Design the propeller that turns clockwise, seen from above, on a five-inch racing quadcopter. It pushes air down.

It stands on a flat motor top, on an M5 shaft 14.1 mm long, under a flanged nut 6.3 mm high that must be fully threaded. Heights count from that flat. Diameter is 127 mm by class rule. At the edge of the sweep the craft's dome comes up to 2.9 mm below the flat, and the underside of an aerial holder lies at 10.7 mm, so the blades must keep between them, even in a fast flip. The motor gives 0.12 N m at about 27,000 rpm and could reach 34,000 rpm unloaded; allow for 12 N of thrust. Blades hit grass and gates daily and should bend before they break. We fit 600 a year.

Three blades take the torque within the fixed diameter. I mould them in PA6: it bends in a strike, and it runs into a 0.4 mm trailing edge. The mould is gated all round the bore, so the three blades fill alike.

The hub is 13 mm across and 7 mm high, which leaves the nut its full thread. It has 1° of draft both ways from the middle, and the bore starts at 5.1 mm.

Seen from above, the blade widens to 15.4 mm at 28 mm radius and narrows to 6.5 mm at the tip; its thickness, measured upright, goes from 3 to 1 mm. At 34,000 rpm a blade of about 1.05 g, centred at 32 mm, pulls 430 N. On the 19.5 mm² section near the hub that is 22 MPa.

The blades rise by about 1°, near the angle where lift and spin balance, so little bending is left at the root. The tips run about 5 mm above the flat. I estimate 2.1 mm of flap in a flip, which both neighbours allow.

The model, in FreeCAD:

```python
"""Propeller CW."""

import math
import FreeCAD as App
import Part
from FreeCAD import Vector

HUB_D, HUB_H, HUB_BORE, HUB_DRAFT = 13, 7, 5.1, 1
BLADE_ROWS = [(4, 8, 3.6, 4, 3), (10, 9.6, 4.4, 4.1, 2.9), (18, 13, 5.8, 4.3, 2.6), (28, 15.4, 6.6, 4.4, 2.1), (40, 15, 5.8, 4.5, 1.7),
              (52, 12.8, 4, 4.7, 1.4), (60, 10.2, 2.7, 4.9, 1.1), (63.4, 6.5, 1.7, 5, 1)]  # radius, width, rise to the leading edge, height, thickness
AEROFOIL = [(0.05, 0.55), (0.3, 1), (0.65, 0.75)]  # share of the width from the round nose, share of the thickness
CAMBER, TRAILING_EDGE = 0.04, 0.4


def blade_line(row, hand, share):
    """A point on a blade section's mean line, at this share of its width from the leading edge; hand 1 turns anticlockwise."""
    radius, width, rise, height, _ = row
    return Vector(radius, hand * width * (0.5 - share), height + rise * (0.5 - share) + 4 * CAMBER * width * share * (1 - share))


def propeller(hand):
    sections = []
    for row in BLADE_ROWS:
        halves = [*((share, part * row[-1] / 2) for share, part in AEROFOIL), (1, TRAILING_EDGE / 2)]
        back, face = ([blade_line(row, hand, share) + Vector(0, 0, side * half) for share, half in halves] for side in (1, -1))
        spline = Part.BSplineCurve()
        spline.interpolate([*back[::-1], blade_line(row, hand, 0), *face])
        sections.append(Part.Wire([spline.toShape(), Part.LineSegment(face[-1], back[-1]).toShape()]))
    blade = Part.makeLoft(sections, True, False, False, 8)

    draft = math.tan(math.radians(HUB_DRAFT)) * HUB_H / 2
    lower = Part.makeCone(HUB_D / 2 - draft, HUB_D / 2, HUB_H / 2)
    upper = Part.makeCone(HUB_D / 2, HUB_D / 2 - draft, HUB_H / 2, Vector(0, 0, HUB_H / 2))
    hub = lower.fuse(upper).removeSplitter()
    blades = [blade.rotated(Vector(0, 0, 0), Vector(0, 0, 1), angle) for angle in (0, 120, 240)]
    prop = hub.multiFuse(blades).removeSplitter()
    return prop.cut(Part.makeCone(HUB_BORE / 2, HUB_BORE / 2 + draft, HUB_H))


result = propeller(-1)
Part.show(result)
```
